At the rear of a robot's lift tower, one plate joins two side sills and carries a guide mast and two lift-screw bearings. Twenty a year. Positions are (x, y) from the machine's middle, y rearward; the plate lies on the sills.
- Sill screws, M6: (±337, 345) and (±337, 380).
- Mast: two 40 mm square columns at (±60, 406), each with an M8 thread in its foot, screwed from below. Each presses down with about 75 N and pushes sideways with up to 200 N.
- Bearing housings, 44 square, at (±300, 305): four M5 screws each, at ±16.5, from above, with nothing reachable below.
- Corner posts fill x 310 to 350 from y 396 rearward.
- A moving cable loop comes down to this level and reaches back to y 316.
- Leads up to 10 mm thick rise at x −14 to 8, y 390 to 410.

All interfaces lie in one plane, so this is one laser-cut plate. It is 6061-T6, 8 mm thick, because the housings' M5 screws need threads in the plate itself: there is no room for nuts below.

The outline follows the neighbours. Wide ears reach forward to y 279 under the screw housings, while the middle starts at y 350, 34 behind the cable loop. The rear corners stop at y 394, 2 short of the posts.

An 80 × 43 window between the columns passes the leads. Two more windows, 140 × 38, only save weight, and leave 40 mm of width. The weakest section is at the window between the columns: 26 mm remains ahead of it and 9 behind, 35 in all. There 75 N × 277 mm, the lever from sill screws to column, over 35 × 8²/6 mm³ gives 56 MPa, far below the yield of 6061-T6.

The model, in OpenSCAD:

```openscad
// Cross plate.

$fn = 96;

BOTH = [-1, 1];
CLEAR_6 = 6.6;
CLEAR_8 = 9;
POST_X = 330;
POST_Y = 416;
PROFILE = 40;
SILL_HALF = POST_Y - PROFILE / 2;
FOOT_T = 8;
SILL_SCREW_YS = [345, 380];
FOOT_SCREW_X = 337;
ROOF_X = POST_X + PROFILE / 2;
MAST_X = 60;
MAST_Y = 406;
SCREW_X = 300;
SCREW_YS = [-365, 305];
HOUSING_HOLE = 16.5;
EPS = 0.1;

module circles(d, points) {
    for (p = points) translate(p) circle(d = d);
}

module window(u0, u1, v0, v1, radius = 2) {
    translate([(u0 + u1) / 2, (v0 + v1) / 2])
        offset(r = radius)
            square([abs(u1 - u0) - 2 * radius, abs(v1 - v0) - 2 * radius], center = true);
}

// A polygon with rounded corners.
module rounded(points, radius) {
    offset(r = -radius) offset(delta = radius)
        offset(r = radius) offset(delta = -radius)
            polygon(points);
}

function slot_outline(half) =
    concat(half, [for (i = [len(half) - 1 : -1 : 0]) [-half[i][0], half[i][1]]]);

HOUSING_SCREWS = [for (a = BOTH, b = BOTH) [a * HOUSING_HOLE, b * HOUSING_HOLE]];

half = [
    [240, 350],
    [268, 279],
    [ROOF_X, 279],
    [ROOF_X, SILL_HALF - 2],
    [POST_X - 24, SILL_HALF - 2],
    [POST_X - 60, MAST_Y + 22]
];

module plate() {
    difference() {
        linear_extrude(FOOT_T) rounded(slot_outline(half), 3);

        translate([0, 0, -EPS]) linear_extrude(FOOT_T + 2 * EPS) {
            circles(5, [for (s = BOTH, p = HOUSING_SCREWS) [s * SCREW_X + p[0], SCREW_YS[1] + p[1]]]);
            circles(CLEAR_6, [for (s = BOTH, y = SILL_SCREW_YS) [s * FOOT_SCREW_X, y]]);
            circles(CLEAR_8, [for (s = BOTH) [s * MAST_X, MAST_Y]]);
            window(-40, 40, MAST_Y - 30, MAST_Y + 13, 6);
            for (s = BOTH) // lightening windows
                window(s * 100, s * 240, MAST_Y - 36, MAST_Y + 2, 12);
        }
    }
}

plate();
```
